A survey boat's winch drum turns between two side walls, 70 mm apart. We need the skin that closes the housing below and behind, so that loose turns of line, fingers and weed stay out. The front stays open for the line.

Both walls have a groove for it, 2.4 mm wide and 3 mm deep. Seen from the drum's axis, the groove's middle runs level, 56.5 mm below, from 5 mm ahead to 33 mm behind. It then curves up at R78.5 to 111.5 mm behind, and goes straight up to a roof plate 54.2 mm above the axis.

The drum's flanges have a radius of 53 mm and must not touch, even when someone leans a hand on the skin. The walls are screwed together over it, so it needs no fixing of its own. Always wet, often in harbour water. 60 a year.

Held in grooves on both sides, the skin needs little strength. It needs to stay off the drum, bend easily and stand salt: 5052 aluminium sheet, anodised.

At 1.52 mm it slips into the 2.4 mm groove with room for the scatter of rolling. Its inner face passes 55.7 mm under the axis, 2.7 mm clear of the flanges. A hand's 200 N, spread over 70 mm of its length, bends it by about 1 mm.

It is 75.6 mm wide, 0.2 mm short of the groove's floor on each side, so the walls close on their spacers and not on the sheet. The upper edge stops 0.3 mm below the roof for the same reason.

One strip, about 193 mm long when flat, is cut by laser and rolled once to R78.5. It has no holes and no sharp bends. The front edge ends 5 mm ahead of the axis and leaves the drum open to the line.

The model, in build123d:

```python
"""Shroud."""

from build123d import *

ARCH_Z = 611
RAIL_T = 4.76
DRUM_Z = 552
HOUSING_R, HOUSING_AFT, HOUSING_AFT_R = 60, 115, 82
HOUSING_TOP = ARCH_Z - RAIL_T - DRUM_Z
CHEEK_X = 35
SHROUD_T = 1.52
SHROUD_INSET = 3.5
SHROUD_END = -5
GROOVE_DEPTH = 3
AFT_CENTRE = (HOUSING_AFT - HOUSING_AFT_R, HOUSING_AFT_R - HOUSING_R)

aft, low, r = HOUSING_AFT - SHROUD_INSET, SHROUD_INSET - HOUSING_R, HOUSING_AFT_R - SHROUD_INSET
with BuildPart() as part:
    with BuildSketch():
        with BuildLine():
            for e in (-SHROUD_T / 2, SHROUD_T / 2):
                Line((SHROUD_END, low - e), (AFT_CENTRE[0], low - e))
                RadiusArc((AFT_CENTRE[0], low - e), (aft + e, AFT_CENTRE[1]), -r - e)
                Line((aft + e, AFT_CENTRE[1]), (aft + e, HOUSING_TOP - 0.3))
            Line((SHROUD_END, low - SHROUD_T / 2), (SHROUD_END, low + SHROUD_T / 2))
            Line((aft - SHROUD_T / 2, HOUSING_TOP - 0.3), (aft + SHROUD_T / 2, HOUSING_TOP - 0.3))
        make_face()
    extrude(amount=CHEEK_X + GROOVE_DEPTH - 0.2, both=True)

result = part.part
```
